- Last shared gear of a toy robot's drive: one input, two outputs that slide along it while turning.
- Datum: the robot's middle plane, x 0, on this gear's own axis.
- Runs free on a fixed 2 mm steel pin, between a neighbour's end at x 16.8 and a boss at x -13.3.
- Input: acetal pinion, module 0.5, 12 teeth, from x 13.2 to 17.0, at 12.0 mm centre distance. Reduction 3:1.
- Outputs: two acetal gears, module 0.8, 22 teeth, 2.7 wide, flanks set back by 0.09, at 14.4 mm centre distance. They slide from x ±(1.8 to 4.5) out to ±(10.3 to 13.0), and must stay in mesh.
- 127 rpm. Torque 17 N mm when the tyres slip; up to 310 N mm for seconds if a child holds a wheel.
- Greased, indoors. 60,000 needed each year.

The centre distances settle the teeth: 36 of module 0.5 on the input, 14 of module 0.8 on the output. The two output gears sweep 26 mm between them, so the pinion is 26.5 mm long and the wheel, 3 mm wide, sits just beyond it.

That length must leave a mould. The pinion tapers by 0.28 mm on the radius, and starts 0.09 mm fat to use the room its mates leave. The bore is formed by two pins that meet halfway: 2.06 mm in the middle and about 2.4 at the mouths. A low boss keeps the web off the neighbour, and the gate lies in a 0.6 mm dimple.

PA6 runs well against acetal. At tyre slip the teeth carry 17/5.6 = 3 N. With one wheel held, one output gear could see 55 N. Near the free end the taper leaves the teeth 0.77 mm thick at the root. There 310/6.2 = 50 N at a tip, 1.7 mm up, gives 6 × 50 × 1.7/(2.7 × 0.77²) = 320 MPa. PA6 yields at about 80 MPa dry and 45 damp, so a held wheel strips this gear unless a clutch slips first.

That clutch is asked of the designer of the two crown gears, through which the output shafts drive the wheels, 17 teeth to 22. They turn on fixed posts and don't slide, and over 10 mm of their height their spur teeth drive nothing, which leaves room for a slipping joint between crown and spur. It is to slip at 58 N mm, give or take 15, which is 58 × 17/22 = 45 N mm on the output gear's shaft. Tyre slip takes at most 17 × 22/14 = 27 N mm there, and the weakest clutch holds 33. The clutch leaves 45/8.8 = 5 N on a tooth, or about 30 MPa, and 37 at its upper limit. It still needs a test with a wheel held. This gear relies on it and keeps its form, but isn't to be made before the drive has that clutch.

The part in FreeCAD (millimetres):

```python
"""Wide gear. Both output gears slide along its pinion and stay in mesh.

Built along its axis from the boss: z = 0 lies at the robot's x 16.7, and z points toward -x."""

import FreeCAD as App
import Part
from FreeCAD import Vector
from math import acos, cos, degrees, pi, radians, sin, tan

DRAFT = 0.6
STAGE_WHEEL = (0.5, 36)
WIDE_PINION = (0.8, 14)
PRESSURE = radians(20)
WIDE_FAT = 0.09


def pitch_r(gear):
    return gear[0] * gear[1] / 2


def polar(r, angle, z=0):
    return Vector(r * cos(radians(angle)), r * sin(radians(angle)), z)


def lean(height):
    """How far a drafted wall leans in over that height."""
    return height * tan(radians(DRAFT))


BORE_D = 2.1
CASE_X = 21.6
STAGE_BOSS = 0.3
STAGE_STEP = 2.4
LAST_W = 3
STAGE_X = [CASE_X - 0.1 - k * STAGE_STEP for k in range(3)]
WIDE_END = -13.1
GATE_R, GATE_SUNK = 5.8, 0.6  # the gates of the gears lie in dimples, off the faces that rub


def peg(root, to, d, draft=DRAFT):
    """A round boss, peg or pocket of diameter d at its root, to the height `to` along z."""
    length = to - root.z
    tip = d / 2 - abs(length) * tan(radians(draft))
    return Part.makeCone(d / 2, tip, abs(length), root, Vector(0, 0, length))


def funnel(mouth, way, d, size=0.3):
    """The lead-in of a hole that runs from its mouth up (way = 1) or down the axis."""
    return peg(mouth, mouth.z + way * (size + 0.1), d + 2 * size, draft=45)


def long_bore(start, to, d):
    """A bore made by two drafted pins that meet halfway, where it measures d."""
    return [peg(Vector(0, 0, end), (start + to) / 2, d + lean(abs(to - start))) for end in (start, to)]


def involute(angle):
    return tan(angle) - angle


def teeth(gear, z, shave=0):
    """Outline of a 20 degree spur gear with a tooth on +x and a tenth of a module of backlash; shave takes the draft off."""
    m, count = gear
    base, tip, root = pitch_r(gear) * cos(PRESSURE), pitch_r(gear) + m - shave, pitch_r(gear) - 1.25 * m - shave
    start = base if base - root > 0.3 * m else root
    middle = 0.6 * start + 0.4 * tip

    def spot(r, side, tooth):
        half = (pi / 2 - 0.1) / count + involute(PRESSURE) - involute(acos(min(base / r, 1))) - shave / base
        return polar(r, 360 * tooth / count + side * degrees(half), z)

    edges = []
    for k in range(count):
        if start > root:
            edges.append(Part.LineSegment(spot(root, -1, k), spot(start, -1, k)).toShape())
        edges.append(Part.Arc(spot(start, -1, k), spot(middle, -1, k), spot(tip, -1, k)).toShape())
        edges.append(Part.LineSegment(spot(tip, -1, k), spot(tip, 1, k)).toShape())
        edges.append(Part.Arc(spot(tip, 1, k), spot(middle, 1, k), spot(start, 1, k)).toShape())
        if start > root:
            edges.append(Part.LineSegment(spot(start, 1, k), spot(root, 1, k)).toShape())
        edges.append(Part.LineSegment(spot(root, 1, k), spot(root, -1, (k + 1) % count)).toShape())
    return Part.Wire(edges)


def spur(gear, root, tip, shave=0):
    """Spur teeth between two z. Faces over 8 wide taper toward the tip."""
    first = teeth(gear, root, shave)
    if abs(tip - root) <= 8:
        return Part.Face(first).extrude(Vector(0, 0, tip - root))
    last = teeth(gear, tip, shave + lean(abs(tip - root)))
    return Part.makeLoft([first, last], True, True)


def stage_wheel(width):
    boss = peg(Vector(0, 0, STAGE_BOSS), 0, 4.5)
    wheel = boss.fuse(spur(STAGE_WHEEL, STAGE_BOSS, STAGE_BOSS + width))
    return wheel.cut(peg(Vector(GATE_R, 0, STAGE_BOSS), STAGE_BOSS + GATE_SUNK, 2.4, draft=20))


length = STAGE_X[2] - WIDE_END
gear = stage_wheel(LAST_W)
gear = gear.fuse(spur(WIDE_PINION, STAGE_BOSS + LAST_W, length, shave=-WIDE_FAT)).removeSplitter()
for pin in long_bore(0, length, BORE_D - 0.04):
    gear = gear.cut(pin)
gear = gear.cut(funnel(Vector(0, 0, length), -1, BORE_D + 0.3))

result = gear
Part.show(result)
```
